A benchtop pulse generator draws cooling air through a foam dust filter on the outside of its rear plate, and 1,000 a year need a part that holds the filter there during carrying, yet lets it slide out to the left by hand. Seen from behind and measured from the fan's axis, the filter reaches 31 mm up and down, 40 mm right and 42 mm left, where a 20 mm square tongue follows; its 4 mm foam lies on the plate under a 1 mm frame, 58 mm high, and the plate has nine level slots, 60 x 4 mm at 6.5 mm pitch. The fan's four M4 screws, on a 71.5 mm square, enter from outside with 8.5 mm free under their heads; the case's edge lies 49 mm above the axis, and the part must resist burning and wiping with 70% ethanol at 10 to 40 °C.

The filter has to slide out sideways, so this is a shallow channel with its left end open. It is injection moulded in flame-retardant PC-ABS. Walls, bosses and slots all lie along the pull, so the mould needs no slides.

The channel is 5.2 mm deep for 5 mm of foam and frame, and 62.8 mm high at its mouth for 62 mm foam. A wall at the right stops the filter. Two round nibs press 1 mm into the foam's edges and hold it by friction; they clear the narrower frame.

The fan's screws also hold the cover. Their bosses stand outside the channel and reach the plate, so tightening doesn't bend the grille or pinch the filter. With a 2 mm front the cover is 7.2 mm high, within the 8.5 mm under the heads.

Nine 4 mm slots line up with the plate's, so air passes straight through.  Ethanol on plastic under screw load is still to be tested.

The part in CadQuery (millimetres):

```python
"""Filter cover. Holds the filter over the fan, and is open at one side for it to slide out."""

import math
import cadquery as cq

DRAFT = 0.6  # of the upright walls
COVE = 1  # radius at the root of a wall
FAN_PITCH = 71.5
FILTER_L = 102
FILTER_W = 62
FILTER_OUT = 11
COVER_W = 84
COVER_H = 7.2
TAPER = math.tan(math.radians(DRAFT))
FAN_HOLES = [(x * FAN_PITCH / 2, y * FAN_PITCH / 2) for x in (-1, 1) for y in (-1, 1)]


def core_pin(d, depth):
    """A drafted hole of mean diameter d, from its mouth at z = 0 upward."""
    return cq.Solid.makeCone(d / 2 + depth / 2 * TAPER, d / 2 - depth / 2 * TAPER, depth)


def grille():
    return cq.Workplane("XY").rarray(1, 6.5, 1, 9).slot2D(FILTER_W - 2, 4).extrude(COVER_H)


outline = cq.Sketch().rect(COVER_W, FILTER_W + 4).vertices().fillet(1)
walls = cq.Workplane("XY").placeSketch(outline).extrude(COVER_H - 2, taper=-DRAFT)

nib_y = (FILTER_W + 2 * (3 - 1)) / 2
pocket = (
    cq.Sketch()
    .push([(-FILTER_OUT, 0)])
    .rect(FILTER_L + 0.2, FILTER_W + 0.8)
    .reset()
    .push([(0, -nib_y), (0, nib_y)])  # two nibs press 1 into the foam's edges
    .circle(3, mode="s")
    .reset()
)
walls = walls.cut(cq.Workplane("XY").placeSketch(pocket).extrude(COVER_H - 2, taper=DRAFT))

plate = (
    cq.Workplane("XY", origin=(0, 0, COVER_H - 2))
    .box(COVER_W + 3, COVER_W + 3, 2, centered=(True, True, False))
    .edges("|Z")
    .fillet(6)
)

# the roots of the walls, without the plate's own outline
roots = cq.selectors.BoxSelector(
    (-COVER_W / 2 - 1, -FILTER_W / 2 - 3, COVER_H - 2.1),
    (COVER_W / 2 + 1, FILTER_W / 2 + 3, COVER_H - 1.9),
)
cover = walls.union(plate).edges(roots).fillet(COVE).cut(grille())

boss = cq.Solid.makeCone(8.3 / 2, 8.5 / 2, COVER_H - 2)
pin = core_pin(4.6, COVER_H)
fan_holes = cq.Workplane("XY").pushPoints(FAN_HOLES)

result = cover.union(fan_holes.eachpoint(lambda loc: boss.moved(loc), True)).cut(
    fan_holes.eachpoint(lambda loc: pin.moved(loc), True)
)
```
